A spraying drone needs a floor under its frame to carry two lithium packs and its electronics. Datum: frame centre, z up, nose toward −y; mm.

- Side beams: undersides at z −37.5, x ±146 to ±171, with M5 threads at x ±158.5, y −185, −20 and 200.
- Cross beams between them: undersides at z −37.5, y −234.2 to −209.2, −118 to −93 and 232 to 257.
- Packs: 6.7 kg each, 138 wide, y −91 to 229, centred at x ±72, undersides at z −81. Each presses with 120 N in a pull-up.
- Circuit board: 3.5 mm tapping screws at (±65, −142) and (±65, −198), seat at z −72.
- Two radio modules: same screws and seat height, at (±97, −129) and (±97, −197).
- Cable clips: (±132, −164), seat at z −8.
- A 16 mm grommet at (34, −127).
- Below: rails at x ±70, tops at z −89, with screw heads up to z −86.25 at y −105 and 45, and up to z −85.7 at y 165. Posts of 20 mm at x ±70, y −221.7 and 244.5.
- Splashes, 40 °C; 4,000 a year.

The tray combines a floor, eight screw bosses and two tall posts, so I mould it in one piece. Glass-filled nylon gives stiffness, and the V0 grade suits a part beneath lithium packs.

Floor and walls are 2.5 mm. The underside lies at z −83.5, leaving 5.5 mm above the rails and 2.75 mm above the screw heads at y −105; the other heads lie under openings. The end walls pass the posts by about 2 mm. A 3 mm flange along each side takes the six M5 screws.

To keep splashes off the boards, the flange runs forward under the front beam to y −215 outside x ±125. The tray's front corners are rounded to 10 mm where the beams meet square, and a flange that stopped behind them would leave a 4 mm gap at each. Between its two front ends the wall only meets the edge of the front beam, so that joint gets a bead of neutral-cure silicone at assembly, which doesn't corrode contacts.

One rib crosses the tray just ahead of the packs and another runs between them; both stiffen the floor and fence the packs in. Six openings of 100 by 80 mm lie under the packs, which stand on the floor left around them.

The board and module bosses are 9 mm high with 2.8 mm pilot holes that stop at the floor, so no screw pierces it. The clip posts are 73 mm tall, so they are cored from below to keep their walls thin.

CAD program (CadQuery, mm):

```python
"""Belly tray."""

import math
import cadquery as cq

MOTOR_XY = 735
FRONT_SWEEP = 40
MOULD_DRAFT = 1
CLEAR = {3: 3.4, 4: 4.5, 5: 5.5, 6: 6.6, 8: 9}
PILOT = 2.8


def mirrored(*spots):
    """Each place, and its twin on the other side of the middle."""
    return [(s * spot[0], *spot[1:]) for spot in spots for s in (1, -1)]


BEAM_IN = 146
BEAM_W = 25
BEAM_H = 75
BEAM_OUT, BEAM_X, BEAM_TOP = BEAM_IN + BEAM_W, BEAM_IN + BEAM_W / 2, BEAM_H / 2
FRONT_ROOT_Y = -MOTOR_XY + (MOTOR_XY - BEAM_OUT) * math.tan(math.radians(FRONT_SWEEP))
ROOT_NEAR = -40
FRONT_BEAM_Y, MID_BEAM_Y, REAR_BEAM_Y = FRONT_ROOT_Y - ROOT_NEAR, -105.5, 244.5
TRAY_FLOOR, TRAY_WALL, TRAY_SCREWS = -81, 2.5, mirrored((BEAM_X, -185), (BEAM_X, -20), (BEAM_X, 200))
TRAY_HOLE = (34, -127)
CLIP_POSTS = mirrored((132, -164))
CLIP_Z = -8
PACK_X = 72
POWER_BOARD_Y = -170
POWER_SCREWS = mirrored((65, 28), (65, -28))
BOSS_HIGH = 9
MODULE_AT = (97, -163)
MODULE_EAR = 34


def rect(u0, u1, v0, v1, r):
    """A rectangle with rounded corners."""
    return (
        cq.Sketch()
        .push([((u0 + u1) / 2, (v0 + v1) / 2)])
        .rect(abs(u1 - u0), abs(v1 - v0))
        .reset()
        .vertices()
        .fillet(r)
    )


def level(z):
    return cq.Workplane("XY", origin=(0, 0, z))


def inside_corner(body, edge):
    """Whether two faces meet at the edge in a sharp hollow corner."""
    middle = edge.positionAt(0.5)
    normals = [face.normalAt(middle) for face in edge.ancestors(body, "Face").Faces()]
    if len(normals) != 2:
        return False
    a, b = normals
    return a.getAngle(b) > math.radians(10) and body.isInside(middle + (a - b).normalized() * 0.05)


w, top, front, rear = TRAY_WALL, -BEAM_TOP, FRONT_BEAM_Y + BEAM_W / 2, REAR_BEAM_Y - BEAM_W / 2
bosses = [(x, y + POWER_BOARD_Y) for x, y in POWER_SCREWS] + mirrored(*((MODULE_AT[0], MODULE_AT[1] + s * MODULE_EAR) for s in (1, -1)))

tray = (
    level(top)
    .placeSketch(rect(-BEAM_IN, BEAM_IN, front, rear + 0.4, 10))
    .extrude(TRAY_FLOOR - w - top, taper=0.8)
    .faces("<Z")
    .edges()
    .fillet(5)
)
for s in (1, -1):  # the flange runs on under the front beam, and covers the gap at the rounded corner; sealant closes the joint between
    flange = rect(s * (BEAM_IN - 21), s * (BEAM_OUT - 2), front - 5.75, rear - 11.5, 3)
    tray = tray.union(level(top).placeSketch(flange).extrude(-3, taper=MOULD_DRAFT))

room = (
    level(top)
    .placeSketch(rect(w - BEAM_IN, BEAM_IN - w, front + w, rear + 0.4 - w, 10 - w))
    .extrude(TRAY_FLOOR - top, taper=0.8)
    .faces("<Z")
    .edges()
    .fillet(5 - w)
)
rib_y = MID_BEAM_Y + 11
cross_rib = level(TRAY_FLOOR).center(0, rib_y).rect(2 * BEAM_IN, 2.6).extrude(top - TRAY_FLOOR, taper=0.6)
long_rib = level(TRAY_FLOOR).center(0, (rib_y + rear) / 2).rect(2.8, rear - rib_y).extrude(top - TRAY_FLOOR, taper=0.6)
tray = tray.cut(room.cut(cross_rib).cut(long_rib))

tray = tray.union(level(TRAY_FLOOR).pushPoints(bosses).circle(7.5 / 2).extrude(BOSS_HIGH, taper=MOULD_DRAFT))
tray = tray.union(level(TRAY_FLOOR).pushPoints(CLIP_POSTS).circle(9 / 2).extrude(CLIP_Z - TRAY_FLOOR, taper=0.6))
body = tray.solids().val()
tray = cq.Workplane(obj=body)
tray = tray.edges().filter(lambda edge: inside_corner(body, edge)).fillet(w / 2)

packs = mirrored(*((PACK_X, y) for y in (-30, 70, 170)))
tray = (
    tray.cut(level(TRAY_FLOOR).pushPoints(bosses).circle(PILOT / 2).extrude(BOSS_HIGH))
    .cut(level(TRAY_FLOOR - w).pushPoints(CLIP_POSTS).circle((PILOT + 1.4) / 2).extrude(CLIP_Z - TRAY_FLOOR + w, taper=0.6))
    .cut(level(TRAY_FLOOR - w).pushPoints([TRAY_HOLE]).circle(16 / 2).extrude(2 * w))
    .cut(level(TRAY_FLOOR - w).pushPoints(packs).rect(100, 80).extrude(2 * w).edges("|Z").fillet(12))
    .cut(level(top - 3).pushPoints(TRAY_SCREWS).circle(CLEAR[5] / 2).extrude(3))
)

result = tray
```
